Loose 4 mm balls run along both sides of a gripper's jaw slide, and something must close the races at each end of it. That is this part; we need 8,000 a year.

Datum is the centre of the slide's end face, which is 15 mm wide and 8.5 mm high. It has two M3 threads, 6 mm deep, at 3.75 mm either side of centre. The ball rows lie 8 mm either side and 1.25 mm below centre.

The part travels with the slide inside a fixed channel 17 mm wide, whose floor is 4.75 mm below centre. In each channel wall is a race reaching out to 10 mm from centre. It must touch neither.

When the jaws close, the facing slide ends stand 3.6 mm apart, with one of these parts and its screw heads on each. The balls only nudge it. Indoors, lightly greased.

A flat plate does the job, and 8,000 a year suits a blanking tool. I stamp it from 1.5 mm stainless 304 strip and countersink the two holes afterwards.

The outline follows the slide, 15 × 8.5 mm, with a round lobe of 1.75 mm radius on each side at race height. The lobe reaches 9.25 mm from centre. That covers the middle of the ball at 8 mm, yet stays almost 0.8 mm short of the bottom of the fixed race.

Two plates leave 0.6 mm between the closed slides, so the screw heads have to be sunk. The 3.6 mm holes have 90° countersinks, 6 mm across. The highest M3 head still stands 0.15 mm proud, and two facing heads then keep 0.3 mm. The countersunk screws alone locate the plate, which the clearance round the lobes allows.

CAD program (CadQuery, mm):

```python
"""End plate."""

import cadquery as cq

EDGE = 0.3
BODY_H = 80
RAIL_H = 12
TRACK_DEPTH = 7
RACE_Z = 8.5
JAW_W, SLIDE_H, SLIDE_GAP = 15, 8.5, 0.5
PLATE_T, PLATE_R, LOBE_R = 1.5, 0.5, 1.75
PLATE_PITCH = 7.5
PLATE_HOLE = 3.6
PLATE_CSK = 6
JAW_Z = BODY_H + RAIL_H - TRACK_DEPTH + SLIDE_GAP
JAW_RACE_Z = BODY_H + RACE_Z - JAW_Z
SIDES = (-1, 1)


def plate_outline():
    """The slide's section, with a lobe in each race to keep the balls in."""
    x, y = JAW_W / 2, SLIDE_H / 2
    lobe_y = JAW_RACE_Z - y
    return (
        cq.Workplane("XY")
        .moveTo(-x, -y)
        .lineTo(x, -y)
        .lineTo(x, lobe_y - LOBE_R)
        .threePointArc((x + LOBE_R, lobe_y), (x, lobe_y + LOBE_R))
        .lineTo(x, y)
        .lineTo(-x, y)
        .lineTo(-x, lobe_y + LOBE_R)
        .threePointArc((-x - LOBE_R, lobe_y), (-x, lobe_y - LOBE_R))
        .close()
    )


result = (
    plate_outline()
    .extrude(PLATE_T)
    .edges("|Z")
    .filter(lambda e: abs(abs(e.Center().y) - SLIDE_H / 2) < 0.01)
    .fillet(PLATE_R)
    .edges("|Z")
    .filter(lambda e: abs(abs(e.Center().y - JAW_RACE_Z + SLIDE_H / 2) - LOBE_R) < 0.01)
    .fillet(EDGE)
    .faces(">Z")
    .workplane(origin=(0, 0, PLATE_T))
    .pushPoints([(s * PLATE_PITCH / 2, 0) for s in SIDES])
    .cskHole(PLATE_HOLE, PLATE_CSK, 90)
)
```
